- Leads a joint's wiring through its spinning motor, and turns an encoder ring at the far end with the joint's output.
- Datum: the floor of the socket that holds it, in the gear's output. The socket is Ø22 and 14 deep; the fit alone must hold the tube.
- A rubber lip seal runs on the tube between 27.5 and 31.5 mm. It turns with the motor at 2400 rpm and keeps grease in.
- The hollow motor shaft, bore Ø23, surrounds the tube from 31.5 to 124.5 mm and must not touch it.
- The encoder ring, bore Ø22, slides on from 127 mm and stops against the tube's end at 136 mm; a set screw locks it.
- The wires need at least 17 mm and must not chafe. They come in through a Ø19 hole in the socket's floor and leave through the encoder ring's rounded lip, also Ø19.
- Torque is only the drag of the seal and one small bearing.
- Quantity: 1000 a year.

The load is slight; the seal decides the material. At 2400 rpm its lip passes at 0.022 x π x 40 = 2.8 m/s, which would wear a groove in soft steel. The tube is therefore 42CrMo4, hardened to 50 HRC and plunge-ground.

It starts as precision tube, so little is turned away. With a Ø19 bore the wall is 1.5 mm, and the wires have 2 mm more than they need. The holes that the bore meets are Ø19 too, but with sharp edges the least offset would bare the tube's hard edge to the twisting wires on one side, and the hole's edge on the other. So both edges of the bore are broken by 0.3 mm, before the tube is hardened. This sets them back behind the edges of the two holes, which then lie bare all round; the designers of the socket and the encoder ring are asked to break those by 0.1 mm.

The outside has two diameters. The first 14 mm are Ø22.02 and press into the socket, down to its floor. The rest is Ø21.98, so the seal and the encoder ring slide over it, and it clears the spinning shaft by 0.5 mm all round. Small tapers at both ends lead the press fit and the ring on.

The length of 136 mm sets the encoder ring's position, so no shim is needed.

The part in CadQuery (millimetres):

```python
"""Centre tube 32. The socket's floor, from which the brief measures, is at z = 14."""

import cadquery as cq

TIGHT = 0.01  # on the radius of a press seat
CUP_Z = 17
TUBE_Z = 14
PILOT = 3
CUP_BOSS = 3
CLAMP_T = 8
REAR_T = 6
BOSS_H = 3.5


class Size:
    """One size of drive cartridge and of the seam at its output. Round sizes are radii."""

    def __init__(self, cup_l, tube, bore, front_wall, stator_l, brake_l):
        self.cup_l = cup_l
        self.tube = tube
        self.bore = bore
        self.front_wall = front_wall
        self.stator_l = stator_l
        self.brake_l = brake_l

    motor_z = property(lambda s: CUP_Z + s.cup_l)
    stator_z = property(lambda s: s.motor_z + s.front_wall + 0.5)
    rear_z = property(lambda s: s.stator_z + s.stator_l + 1)
    brake_z = property(lambda s: s.rear_z + PILOT + REAR_T)
    brake_top = property(lambda s: s.brake_z + s.brake_l)
    board_z = property(lambda s: s.brake_top + 22)
    deck_z = property(lambda s: s.board_z - BOSS_H)
    tube_end = property(lambda s: s.deck_z - 1)


LARGE = Size(cup_l=42, tube=11, bore=9.5, front_wall=13, stator_l=32, brake_l=18)


def section(points):
    """Half of a round piece, from (radius, z) corners."""
    return cq.Workplane("XZ").polyline(points).close()


def turned(profile):
    """The section of a turned piece, from its outside and its inside, each listed with z rising."""
    outer, inner = profile
    return section(outer + inner[::-1])


def centre_tube_profile(s):
    """Its root is pressed into the socket, down to the floor, and its other end sets the encoder ring's gap. It is hardened and plunge-ground, as the shaft seal runs on it."""
    root, outer, step = s.tube + TIGHT, s.tube - TIGHT, CUP_Z + CUP_BOSS + CLAMP_T
    outside = [(root - 0.3, TUBE_Z), (root, TUBE_Z + 0.8), (root, step), (outer, step), (outer, s.tube_end - 0.8), (outer - 0.3, s.tube_end)]
    # both edges of the bore are broken before hardening, as the wires twist past them
    return outside, [(s.bore + 0.3, TUBE_Z), (s.bore, TUBE_Z + 0.3), (s.bore, s.tube_end - 0.3), (s.bore + 0.3, s.tube_end)]


s = LARGE

result = turned(centre_tube_profile(s)).revolve(360, (0, 0, 0), (0, 1, 0))
```
